We need 400,000 pinions a year for the rotor drives of a toy quadcopter. Each is pressed onto a 1.0 mm steel motor shaft that stands 5 mm out of the motor's face, with a bearing nose taking the first 0.5 mm, and must pass a 4.5 mm hole as the motor goes in. It drives a plastic gear of 64 teeth, module 0.3, 20 degrees, profile shift -0.3, whose 1.8 mm face lies 2.4 to 4.2 mm from the motor's face and floats 0.3 mm, at a centre distance of 11.25 mm; the motor gives 0.75 mN m at up to 27,000 rpm and 1.9 mN m stalled, and the mesh runs dry.

The centre distance leaves 11 teeth: 2 x 11.25 / 0.3 - 64. So few teeth would be undercut, so I shift the profile by +0.3, which matches the gear's -0.3 and removes nearly all of it. The outside diameter becomes 4.08 mm and passes the 4.5 mm hole.

Free-cutting brass turns and hobs quickly and runs dry against plastic. The teeth go straight through with no shoulder, so the hob runs out at both ends. A length of 3.5 mm, flush with the shaft's end, covers the gear's face with 0.8 mm over on one side and 0.9 mm on the other, more than the float, and stays 1 mm clear of the bearing nose. The bore is reamed to 0.99 mm for the press fit, with a 0.3 mm lead-in on the motor's side. At stall the tooth force is only 1.9 / 1.65 = 1.2 N.

CAD program (CadQuery, mm):

```python
"""Pinion. z = 0 is the end flush with the shaft's end, 5 mm from the motor's face; z runs toward the motor."""

import math
import cadquery as cq

LEAD_IN = 0.3
MODULE, PRESSURE_ANGLE, SHIFT = 0.3, 20, 0.3
PINION_TEETH = 11
PINION_BACKLASH = 0.02
CORELESS_MOTOR_SHAFT = 1.0  # shaft diameter
PINION_L, PINION_BORE = 3.5, CORELESS_MOTOR_SHAFT - 0.01


def gear_outline(teeth, shift, backlash):
    """Involute spur teeth, the first one on +x."""
    alpha, pitch = math.radians(PRESSURE_ANGLE), MODULE * teeth / 2
    base, tip, root = pitch * math.cos(alpha), pitch + MODULE * (1 + shift), pitch - MODULE * (1.25 - shift)
    involute = lambda a: math.tan(a) - a
    half = lambda r: (MODULE * (math.pi / 2 + 2 * shift * math.tan(alpha)) - backlash) / (2 * pitch) + involute(alpha) - involute(math.acos(min(base / r, 1)))
    at = lambda r, a: (r * math.cos(a), r * math.sin(a))
    start, step = max(base, root), 2 * math.pi / teeth
    radii = [start + (tip - start) * f for f in (0, 0.15, 0.4, 0.7, 1)]
    outline = cq.Workplane("XY").moveTo(*at(root, -half(root)))
    for a in (k * step for k in range(teeth)):
        rising = [at(r, a - half(r)) for r in radii]
        falling = [at(r, a + half(r)) for r in reversed(radii)]
        if start > root:
            outline = outline.lineTo(*rising[0])
        outline = (
            outline.spline(rising[1:], includeCurrent=True)
            .threePointArc(at(tip, a), falling[0])
            .spline(falling[1:], includeCurrent=True)
        )
        if start > root:
            outline = outline.lineTo(*at(root, a + half(root)))
        outline = outline.threePointArc(at(root, a + step / 2), at(root, a + step - half(root)))
    return outline.close()


pinion = (
    gear_outline(PINION_TEETH, SHIFT, PINION_BACKLASH)
    .extrude(PINION_L)
    .faces(">Z")
    .workplane(origin=(0, 0, PINION_L))
    .cskHole(PINION_BORE, PINION_BORE + 2 * LEAD_IN, 90)
)

result = pinion
```
